Design the front leg of a folding trolley. It is riveted inside the load platform with 5 mm rivets, between faces 198.8 mm apart, less 1.8 mm a side for washers. From the rivets' line, x forward and z up, with the platform open:

- The axle is at x = -266, z = -79, with wheels of 69 mm radius. The cart should stand level or lean back by up to 3 degrees.
- Two links pull the leg in and out by a 6.35 mm rod at x = 47.2, z = -21.0.
- The leg must stop under the platform's front corners: 15.9 mm tube bent at 42 mm centreline radius, with the nose centred at x = 60 and the sides 107.3 mm from the middle.

The parked load, 392 N, acts at x = -101 and must press the leg onto its stop. It stands in puddles. 100,000 a year.

For the load to hold the leg open, the foot has to land ahead of the rivets. I put it at x = 99, z = -153, which leans the cart back 1.8 degrees.

The foot carries 392 × 165 / 365 = 177 N. The leg bends most where its knee bears on the platform's corner, 64 mm behind the foot: 177 × 64 / 2 = 5.7 Nm a leg, or 57 MPa in 12.7 × 1 mm S355 tube.

The stand is a U with cranked legs. They leave the rivets 9 degrees below level, turn through a 42 mm radius knee, and drop at 69 degrees. The knee passes through the links' rod, so its 6.6 mm hole lies on the tube's centreline, and the same knee meets the platform's corner. The hole is drilled after bending, so that it stays round.

The legs are centred 91.2 mm from the middle for the washer gaps. The foot's corners have a 28 mm radius and leave a wide bar on the ground. The tube is powder coated.

The part in FreeCAD (millimetres):

```python
"""Stand."""

from math import cos, radians, sin, tan

import FreeCAD as App
import Part
from FreeCAD import Vector

TUBE, SMALL_TUBE, TUBE_BEND = 15.875, 12.7, 42
WALL = 1
STAND_ROD_HOLE = 6.6
RIVET_HOLE = 5.3
WASHER = 1
PIVOT_GAP = WASHER + 0.8  # the wave washer takes up coat and play, and its friction keeps the cart open or folded
FRAME_Y = 125
INNER_Y = FRAME_Y - TUBE - PIVOT_GAP  # legs of the handle, sides of the platform
STAND_TAIL = 12
STAND_LEG = 157
STAND_FOOT_R = 28
STAND_KNEE = 43.4  # the knees stop under the platform's corners
STAND_TOP_SLOPE, STAND_LEG_SLOPE, STAND_ROD_SLOPE = 9, 69, 56
STAND_Y = INNER_Y - (TUBE + SMALL_TUBE) / 2 - PIVOT_GAP


def slope(length, angle):
    """A step forward in the side view, so many degrees below level."""
    return Vector(length * cos(radians(angle)), 0, -length * sin(radians(angle)))


KNEE_START = STAND_KNEE - TUBE_BEND * tan(radians(STAND_LEG_SLOPE - STAND_TOP_SLOPE) / 2)
STAND_ROD_AT = slope(KNEE_START, STAND_TOP_SLOPE) + slope(TUBE_BEND, STAND_TOP_SLOPE + 90) + slope(TUBE_BEND, STAND_ROD_SLOPE - 90)
STAND_FOOT = slope(STAND_KNEE, STAND_TOP_SLOPE) + slope(STAND_LEG, STAND_LEG_SLOPE)


def mirrored(corners, radii):
    """A bent centre line through the corners of the near side, and back through those of the far side."""
    points = corners + [Vector(p.x, -p.y, p.z) for p in corners[::-1]]
    edges = []
    start = points[0]
    for before, corner, after, r in zip(points, points[1:], points[2:], radii + radii[::-1]):
        along, away = (corner - before).normalize(), (after - corner).normalize()
        half = along.getAngle(away) / 2
        setback = r * tan(half)
        bend_start, bend_end = corner - along * setback, corner + away * setback
        bend_middle = corner + (away - along).normalize() * (r / cos(half) - r)
        edges.append(Part.makeLine(start, bend_start))
        edges.append(Part.Arc(bend_start, bend_middle, bend_end).toShape())
        start = bend_end
    edges.append(Part.makeLine(start, points[-1]))
    return Part.Wire(edges)


def bent(path, d, wall=0):
    """Wire or tube along a centre line."""
    first = path.Edges[0]
    start, along = first.valueAt(first.FirstParameter), first.tangentAt(first.FirstParameter)
    profile = Part.Wire([Part.makeCircle(d / 2, start, along)])
    stock = path.makePipeShell([profile], True, False)
    if wall:
        stock = stock.cut(bent(path, d - 2 * wall))
    return stock


def stand_path():
    side = Vector(0, -STAND_Y, 0)
    corners = [slope(-STAND_TAIL, STAND_TOP_SLOPE), slope(STAND_KNEE, STAND_TOP_SLOPE), STAND_FOOT]
    return mirrored([side + p for p in corners], [TUBE_BEND, STAND_FOOT_R])


stand = bent(stand_path(), SMALL_TUBE, WALL)
for at, d in ((Vector(0, 0, 0), RIVET_HOLE), (STAND_ROD_AT, STAND_ROD_HOLE)):
    stand = stand.cut(
        Part.makeCylinder(d / 2, 3 * STAND_Y, Vector(at.x, -1.5 * STAND_Y, at.z), Vector(0, 1, 0))
    )

result = stand
Part.show(result)
```
